- Removable cover in the rear wall of an indoor robot, in front of its computer. It also lets the cooling air through.
- The wall is 1.2 mm steel with an opening of 171 × 76 mm. Behind it a steel ledge carries the cover, level with the wall's inner face, with M2.5 threads on 161 × 66 mm. The ledge leaves 162 × 67 mm open, less 7 mm corners that hold the threads.
- A 40 mm fan of 11 m³/h stands about 26 mm behind, close to the opening's centre.
- A flat, self-adhesive radio antenna, 34 × 8 mm, for 2.4 and 5 GHz, sticks to the inside. It has to send through the cover and stay 15 mm from steel.
- No load but a hand's push. Fingers must not reach the fan.
- White like the body; 400 a year.

A steel cover would shut the antenna in, so this one is white ABS sheet, 2 mm thick. It is flat, so a router cuts outline, vents and countersinks in one go and no mould is needed. A laser would melt the edges of ABS and give off poisonous fumes.

At 170 × 75 mm it leaves 0.5 mm all round in the opening. Lying on the ledge, it stands 0.8 mm proud of the wall. Four countersunk screws at the corners keep the face smooth.

The vents are 175 holes of 2.5 mm, too small for a finger, at a pitch of 4.5 mm. Together they open 175 × 4.9 = 859 mm², through which the fan's full 11 m³/h would pass at 3.6 m/s. They form a band 20 mm below the centre. The upper half stays whole, which gives the antenna a smooth place to stick, well inside the ledge's opening.

CAD program (build123d, mm):

```python
"""Service panel. z = 0 lies on the ledge, +z points out of the robot and +y up."""

from build123d import *

SHEET = 2  # thickness
PANEL = (170, 75)
PANEL_SCREWS = (161, 66)
VENT_PITCH, VENT_HOLE, VENT_COUNT, VENT_DROP = 4.5, 2.5, (35, 5), 20
CUT = Mode.SUBTRACT


def grid(pitches, y=0):
    """The four corners of a hole pattern."""
    return [(s * pitches[0] / 2, y + t * pitches[1] / 2) for s in (1, -1) for t in (-1, 1)]


with BuildPart() as panel:
    with BuildSketch():
        RectangleRounded(*PANEL, 1)
        with Locations((0, -VENT_DROP)), GridLocations(VENT_PITCH, VENT_PITCH, *VENT_COUNT):
            Circle(VENT_HOLE / 2, mode=CUT)
    extrude(amount=SHEET)
    with Locations(Plane.XY.offset(SHEET)), Locations(*grid(PANEL_SCREWS)):
        CounterSinkHole(2.9 / 2, 5.6 / 2, counter_sink_angle=90)

result = panel.part
```
